- For the tool end of a robot's wrist: holds an oil seal in its housing and gives a fixed mark for the tool axis's zero.
- Datum: the housing's end face, 90 mm across. The seal, 60 x 75 x 8, lies flush with it.
- Twelve M3 threads, 5.5 mm deep, on an 83 mm circle, the first 15° from the reference line.
- A 60 mm hub turns inside the seal.
- A disc, 76 mm across, turns 2 mm above the datum. It has a 2 mm notch in its edge, which at zero points along the reference line, at 180°.
- Fitters replace the seal, so it must come off with a hex key.
- Dry indoor air; 400 a year.

Only 2 mm lies between the housing and the turning disc, so this has to be thin sheet. At 1.5 mm it leaves 0.5 mm, and the powder coat, about 0.08 mm on each face, brings the running gap down to about 0.34 mm, which still clears. Twelve screws hold it flat, so it can't bow up into the disc.

S235 is cut by laser, which makes the ring, holes and mark together and to one centre. It is tumbled and powder coated.

The bore is 66 mm. That covers the seal's outer 4.5 mm all round and clears the turning hub by 3 mm. The outside matches the housing at 90 mm. The 3.4 mm holes put the screw heads just outside the disc, with 0.75 mm to spare, so they needn't be sunk.

The zero mark is a 2 mm slot, open at the ring's outer edge and reaching in to a 38 mm radius, right where the disc's edge passes. It falls midway between two screws.

The model, in build123d:

```python
"""Seal ring. Holds the oil seal in, and has the fixed zero notch of the tool axis."""

import math
from collections import namedtuple
from build123d import *

def top(z, x=0, y=0):
    return Plane((x, y, z), (1, 0, 0), (0, 0, 1))


def polar(radius, angle):
    return radius * math.cos(math.radians(angle)), radius * math.sin(math.radians(angle))


def ring(circle, count, start=None):
    """Evenly spaced spots on a bolt circle, half a step off the u axis unless a start is given."""
    return [polar(circle / 2, (180 / count if start is None else start) + 360 * k / count) for k in range(count)]


def rect(u0, u1, v0, v1):
    return [(u0, v0), (u1, v0), (u1, v1), (u0, v1)]


Taps = namedtuple("Taps", "face spots d depth pitch", defaults=(0,))  # depth of full thread; coarse unless a pitch is given
Slots = namedtuple("Slots", "face runs width height")  # cut down to the face along each run
CLEAR = {3: 3.4, 4: 4.5, 5: 5.5, 6: 6.6, 8: 9, 10: 11, 12: 13.5, 14: 15.5}
ZERO_NOTCH = 2
WRIST_R = 45
WRIST_FRONT = 57
HOUSING_END = 78
SEAL_RING_T = 1.5
SEAL_RING_BORE = 66
CARRIER_D = 76


def fillet_points(points, radius=0):
    """For each corner of a closed polygon, the corner itself or the start, middle and end of the arc that rounds it."""
    out = []
    for before, here, after in zip(points[-1:] + points[:-1], points, points[1:] + points[:1]):
        corner, r = Vector(here[:2]), here[2] if len(here) > 2 else radius
        a, b = (Vector(before[:2]) - corner).normalized(), (Vector(after[:2]) - corner).normalized()
        half = math.acos(max(-1, min(1, a.dot(b)))) / 2
        if not r or half > math.radians(88):
            out.append([corner])
        else:
            run = r / math.tan(half)
            out.append([corner + a * run, corner + (a + b).normalized() * (r / math.sin(half) - r), corner + b * run])
    return out


def outline(points, radius=0):
    """A sketch from the corners of a polygon; a third number rounds that corner."""
    area = sum(a[0] * b[1] - a[1] * b[0] for a, b in zip(points, points[1:] + points[:1]))
    bends, edges = fillet_points(points if area > 0 else points[::-1], radius), []
    for bend, following in zip(bends, bends[1:] + bends[:1]):
        if len(bend) == 3:
            edges.append(Edge.make_three_point_arc(*bend))
        if (following[0] - bend[-1]).length > 1e-5:
            edges.append(Edge.make_line(bend[-1], following[0]))
    return Face(Wire(edges))


def turned(profile, face=Plane.XY):
    """A half section (radius, height) revolved about the face's normal."""
    with BuildPart() as part:
        revolve(Plane.XZ * outline(profile), Axis.Z)
    return part.part.moved(face.location)


def rod(d, low, high, face=Plane.XY):
    return turned(rect(0, d / 2, low, high), face)


def slot(*patterns):
    for slots in patterns:
        with BuildSketch(slots.face) as sketch:
            for start, end in slots.runs:
                SlotCenterPoint((Vector(start) + Vector(end)) / 2, end, slots.width)
        extrude(sketch.sketch, amount=slots.height, dir=slots.face.z_dir, mode=Mode.SUBTRACT)


HOUSING_LONG = HOUSING_END - WRIST_FRONT
HOUSING_RING_TAPS = Taps(top(HOUSING_LONG), ring(83, 12), 3, 5.5)

with BuildPart() as part:
    add(rod(2 * WRIST_R, 0, SEAL_RING_T))
    Hole(SEAL_RING_BORE / 2)
    with Locations(*HOUSING_RING_TAPS.spots):
        Hole(CLEAR[HOUSING_RING_TAPS.d] / 2)
    slot(Slots(top(0), [((-CARRIER_D / 2 - 1, 0), (-WRIST_R - 1, 0))], ZERO_NOTCH, SEAL_RING_T))

result = part.part
```
